Legs and guide carriers are screwed to a roller table's rails through sliding nuts, and one pattern should serve them all, 1,800 a year. The rail's channel is 38 mm wide inside, with a 12 mm mouth between 3 mm thick lips. A leg has two M10 screws 110 mm apart. A carrier has two 80 mm apart at one rail and a single one at the other, all on the mouth's centre line and tightened to 40 Nm. Near the table's ends, another nut in the same channel begins 60 mm from the carrier's centre on one side; the other side is free for 120 mm. The nut must not turn with its screw.

One S235 bar, 30 × 140 mm and 10 mm thick, has three M10 threads that cover all three uses. From its middle they lie at −55, −25 and +55 mm. The outer two take a leg at 110 mm, and the last two take a carrier at 80 mm. The one at −25 mm takes the single screw.

The uneven spacing is deliberate. A 140 mm bar centred on the carrier would reach 70 mm each way and hit the neighbouring nut. With this pattern it sits 15 mm to the free side, reaches only 55 mm toward the neighbour, and leaves 5 mm.

A bar this long can't turn in a 38 mm channel, so no spanner is needed inside. At 30 mm wide it bears on 9 mm of each lip. The thickness gives a thread one diameter long. The outline is laser-cut, the threads are drilled and tapped in a jig, and zinc keeps the bar sliding.

The part in build123d (millimetres):

```python
"""Frame nut."""

from build123d import *

THICK_PLATE = 10
M10 = 10
NUT_W, NUT_L, NUT_R = 30, 140, 2  # bars too long to turn in the channel
HEAD_PITCH = 110
CARRIER_PITCH = 80
FRAME_NUT_HOLES = [(0, -HEAD_PITCH / 2), (0, HEAD_PITCH / 2 - CARRIER_PITCH), (0, HEAD_PITCH / 2)]
width = NUT_W
length = NUT_L
thickness = THICK_PLATE
corner = NUT_R
hole = M10
places = FRAME_NUT_HOLES

with BuildPart() as plate:
    with BuildSketch():
        RectangleRounded(width, length, corner)
    extrude(amount=thickness)
    with Locations(*places):
        Hole(hole / 2)

result = plate.part
```
